Design the turning floor of a panning camera head on an outdoor robot. The head turns 185 degrees each way at 60 degrees a second.

Interfaces, from the pan axis:

- Below: the pan servo's output, with four M3 threads on a 28 mm circle and a 14 mm bore. A cable bundle of about 4 mm comes up through it and must be held in the middle.
- Above: the foot of the camera's bracket, which covers x = 38 to 63 and y = ±25, with two M4 screws at x = 45, y = ±16.
- Around: a plastic hood, 144 mm inside, held by three M3 screws pointing inward, at 90, 210 and 330 degrees, 3.2 mm above the plate's underside.
- Rain enters the hood through the camera's slot and must run off downward, between 56 and 140 mm across, where a gutter lies.
- 40 are needed a year.

The hood's screws decide the thickness. They need M3 threads in the plate's edge, and 6.35 mm stock leaves 1.7 mm of metal above and below each thread. In 4.76 mm stock only 0.9 mm would be left.

So it is a flat disc of 6061, laser-cut, with the small holes and threads made in a jig. At 143.4 mm across it leaves the hood 0.3 mm all round, enough to slide on and close enough to be centred.

The middle hole is 14 mm, like the servo's bore, so a rubber guide pressed into it can hold the bundle on the axis, where panning only twists it. Four 9 mm drains sit on a 120 mm circle, right above the gutter. They are turned 45 degrees, which keeps them out from under the bracket's foot.

CAD program (FreeCAD, mm):

```python
"""Pan plate."""

import FreeCAD as App
import Part
from FreeCAD import Vector
from math import cos, radians, sin

PITCH = {3: 0.5, 4: 0.7, 5: 0.8, 6: 1, 8: 1.25, 10: 1.5, 12: 1.5, 16: 1.5}  # ISO 261; M12 and M16 are gland threads, EN 60423
CLEAR = {3: 3.4, 4: 4.5, 5: 5.5, 6: 6.6, 8: 9, 10: 11, 16: 16.5}  # ISO 273, but 16.5 is the hole for an M16 gland thread
HEAD_D = 150
PAN_T = 6.35
HOOD_WALL = 3
SERVO_OUT_PCD = 28
SERVO_BORE = 14
BRACKET_SCREWS = [(45, -16), (45, 16)]
OVERRUN = 1  # cutters start this far outside the metal


def spots(points, z=0):
    """Places on a level face, each with its z axis out of the metal."""
    return [App.Placement(Vector(x, y, z), App.Rotation()) for x, y in points]


def polar(r, angle):
    return r * cos(radians(angle)), r * sin(radians(angle))


def ring(pcd, count, z=0, start=0):
    return spots([polar(pcd / 2, start + 360 * k / count) for k in range(count)], z)


def spokes(d, count, z, start=0):
    """Places round a drum, each with its z axis outward."""
    outward = App.Placement(Vector(d / 2, 0, z), App.Rotation(Vector(0, 1, 0), 90))
    return [
        App.Placement(Vector(0, 0, 0), App.Rotation(Vector(0, 0, 1), start + 360 * k / count)) * outward
        for k in range(count)
    ]


def drill(shape, places, d, depth):
    cutter = Part.makeCylinder(d / 2, depth + OVERRUN, Vector(0, 0, -depth))
    return shape.cut([cutter.transformed(place.toMatrix()) for place in places])


def tap(shape, places, m, depth, pitches=3):
    """A blind thread, drilled so many pitches deeper."""
    shape = drill(shape, places, round(m - PITCH[m] + 0.01, 1), depth + pitches * PITCH[m])
    return drill(shape, places, m, depth)


PAN_D = HEAD_D - 2 * HOOD_WALL - 0.6

plate = Part.makeCylinder(PAN_D / 2, PAN_T)
plate = drill(plate, spots([(0, 0)], PAN_T), SERVO_BORE, PAN_T)
plate = drill(plate, ring(SERVO_OUT_PCD, 4, PAN_T, 45), CLEAR[3], PAN_T)
plate = drill(plate, spots(BRACKET_SCREWS, PAN_T), 4, PAN_T)
plate = drill(plate, ring(HEAD_D - 30, 4, PAN_T, 45), 9, PAN_T)  # drains
plate = tap(plate, spokes(PAN_D, 3, PAN_T / 2, 90), 3, 6)

result = plate
Part.show(result)
```
